- Keeps a toy robot's head on its body while the child turns it 30 degrees each way, and limits that turn.
- Datum: the neck's flat underside; depths go down from it.
- Neck above: an 11 mm cable bore; three 2.6 screws evenly spaced on a 9.5 radius, one of them at the rear; a skirt 28.2 inside, 2.1 deep.
- Collar round it, fixed to the body: bore 31.4, ending 5.0 deep in a ring about 36 across.
- A 28 × 2 O-ring rubs in that bore and needs a seat on this part.
- Collar stops: faces 40 degrees either side of the rear, at 20.4 to 24.2 radius, reaching 7 deep. Elsewhere a rib closes off everything beyond 21.4 radius.
- Loads: 2 N m against a stop; 90 N pulling the head up.
- Indoor use, 30,000 a year.

This part rubs under the collar when the head is pulled and turned, so I mould it in acetal, which runs on plastic without grease.

It is shaped like a hat. The 1.8 mm crown screws to the neck. The side, 28 mm across, fits inside the neck's skirt and seats the O-ring. The brim is 40 mm across and lies 5.3 mm deep, so it runs 0.3 mm below the collar and catches it when the head is pulled. Between skirt and brim the O-ring has 3.2 mm of height for its 2 mm section.

One lug at the rear reaches 24 mm radius. It is 20 degrees wide, which leaves 30 degrees to each stop. At 2 N m the stop pushes with 2000 / 22.2 = 90 N, 2.2 mm out from the brim. The lug's root is 7 × 1.8 mm, so it bends at about 14 MPa, well within acetal.

The model, in build123d:

```python
"""Neck retainer. z is up and +y is the rear; the neck's flat underside lies at z = SEAT_Z, and depths go down from there."""

import math
from build123d import *

PLATE = 1.8  # wall of acetal and nylon pieces
DRAFT = 1
CLEAR = 2.9
SEAT_Z = 103.5
JOURNAL_END = 98.5
NECK_PLAY = 0.3
O_RING, CABLE_BORE, NECK_SCREW_R = (28, 2), 11, 9.5
LUG_ANGLE = 10
LUG_R = 24


def lean(length, draft=DRAFT):
    return abs(length) * math.tan(math.radians(draft))


def ring(outline, axis=Axis.Z):
    """A body turned from the corners (x, z) of its section."""
    return Solid.revolve(Face(Wire.make_polygon([(x, 0, z) for x, z in outline])), 360, axis)


def neck_screws():
    return PolarLocations(NECK_SCREW_R, 3, start_angle=90)


def sector(radii, angles, z, height, draft=0):
    """A piece of a ring about z, between two angles; it thickens upward by the draft."""
    more = lean(height, draft)
    section = Face(Wire.make_polygon([(radii[0], 0, z), (radii[1], 0, z), (radii[1] + more, 0, z + height), (radii[0] - more, 0, z + height)]))
    return Solid.revolve(section.rotate(Axis.Z, angles[0]), angles[1] - angles[0], Axis.Z)


hub, top = O_RING[0] / 2, JOURNAL_END - NECK_PLAY
with BuildPart() as retainer:
    add(ring([(CABLE_BORE / 2, SEAT_Z), (hub - 0.4, SEAT_Z), (hub - 0.04, SEAT_Z - 0.4), (hub + 0.04, top), (LUG_R - 4, top), (LUG_R - 4, top - PLATE), (hub - 1.4, top - PLATE),
              (hub - 1.55, SEAT_Z - PLATE), (CABLE_BORE / 2, SEAT_Z - PLATE)]))
    add(sector((LUG_R - 5, LUG_R), (90 - LUG_ANGLE, 90 + LUG_ANGLE), top - PLATE, PLATE))  # turns between the collar's stops
    with Locations((0, 0, SEAT_Z)), neck_screws():
        Hole(CLEAR / 2)

result = retainer.part
```
